A portable drone stands on four sloping legs, and each needs a foot.

- The leg is a carbon tube 5 mm in diameter. It comes down at 37 degrees below level, and the foot is bonded on its end.
- Where the tube enters the foot, its axis is 14.1 mm above the ground. From there the tube runs on for 12 mm.
- That point is 196 mm from the drone's centre. Nothing may stand more than 300 mm from the centre.
- In a rough landing one foot takes 23.5 N upward, at worst at its outer end.
- It lands on grass, gravel and wet tarmac, and stays out in the sun.
- 600 a year.

A bare tube end would dig into soft ground, so the foot spreads into a flat sole. It reaches 50 mm out from the socket's mouth and is 25 mm wide at its broadest. It thins toward the toe, from 10.4 mm high down to 1.8.

I print it solid in ASA, standing on the sole. The layers then run along the toe, which is the way it bends, and the flat face needs no support. The underside of the neck does: it hangs out about 15 mm behind the flat, at roughly 40 degrees to the bed and less. ASA also stands up to sunlight.

The socket is 5.15 mm wide and 12 mm deep, leaving a thin gap for adhesive. Its round neck grows from 7.4 mm at the mouth to 8.8 mm further down.

With 23.5 N at the tip, the section 38 mm out bends under 23.5 x 12 = 282 N mm, or about 5 MPa. The floor of the socket is worst, at roughly 14 MPa, still well within the plastic's strength.

The model, in build123d:

```python
"""Foot. The origin is the mouth of the socket."""

import math
from typing import NamedTuple
from build123d import *

PITCH = {2: 0.4, 2.5: 0.45, 3: 0.5, 4: 0.7}
HINGE_Z = 139
LEG_SLOPE = 37
LEG_OFFSET = 5.3
TUBE_D = 5
ANKLE_S = 200.5
FOOT_SOCKET = 12
ANKLE_Z = HINGE_Z - ANKLE_S * math.sin(math.radians(LEG_SLOPE)) - LEG_OFFSET * math.cos(math.radians(LEG_SLOPE))
FOOT_ROWS = [(17, 11.5, 10.4), (27, 16, 7), (38, 22, 4.4), (46, 25, 2.8), (50, 23, 1.8)]  # from the ankle: reach, width, height
UP = (Align.CENTER, Align.CENTER, Align.MIN)


class Bore(NamedTuple):
    """A hole from a point on a face: drilled, reamed, tapped through, tapped blind, or flat-bottomed; lead is the chamfer at its mouth."""
    at: tuple
    along: tuple
    d: float
    depth: float
    kind: str = "drill"
    lead: float = 0


def polar(r, angle, *z):
    return (r * math.cos(math.radians(angle)), r * math.sin(math.radians(angle)), *z)


def facing(point, direction):
    """A place whose z points along the direction."""
    return Plane(point, z_dir=direction).location


def cut_bores(bores):
    for b in bores:
        with Locations(facing(b.at, b.along)):
            Cylinder(b.d / 2, b.depth, align=UP, mode=Mode.SUBTRACT)
            if b.kind == "blind tap":
                Cylinder((b.d - PITCH[b.d]) / 2, b.depth + 3 * PITCH[b.d], align=UP, mode=Mode.SUBTRACT)
            if b.lead:
                Cone(b.d / 2 + b.lead, b.d / 2, b.lead, align=UP, mode=Mode.SUBTRACT)


def oval(plane, a, b, n):
    """A section of half axes a and b; n = 2 is an ellipse, 4 a rounded square."""
    turns = [k * math.pi / 16 for k in range(32)]
    radii = [(abs(math.cos(t)) ** n + abs(math.sin(t)) ** n) ** (-1 / n) for t in turns]
    points = [plane.from_local_coords((a * r * math.cos(t), b * r * math.sin(t))) for r, t in zip(radii, turns)]
    return Face(Wire([Edge.make_spline(points, periodic=True, parameters=list(range(33)))]))


down = (polar(1, LEG_SLOPE)[0], 0, -polar(1, LEG_SLOPE)[1])
ankle = [oval(Plane(Vector(down) * s, x_dir=(0, 1, 0), z_dir=down), r, r, 2) for s, r in ((0, 3.7), (9, 4.4))]
sole = [oval(Plane((x, 0, h / 2 - 0.5 - ANKLE_Z), x_dir=(0, 1, 0), z_dir=(1, 0, 0)), w / 2, h / 2 + 0.5, 2.6) for x, w, h in FOOT_ROWS]
with BuildPart() as foot:
    loft([*ankle, *sole])
    split(bisect_by=Plane.XY.offset(-ANKLE_Z))
    cut_bores([Bore((0, 0, 0), down, TUBE_D + 0.15, FOOT_SOCKET)])

result = foot.part
```
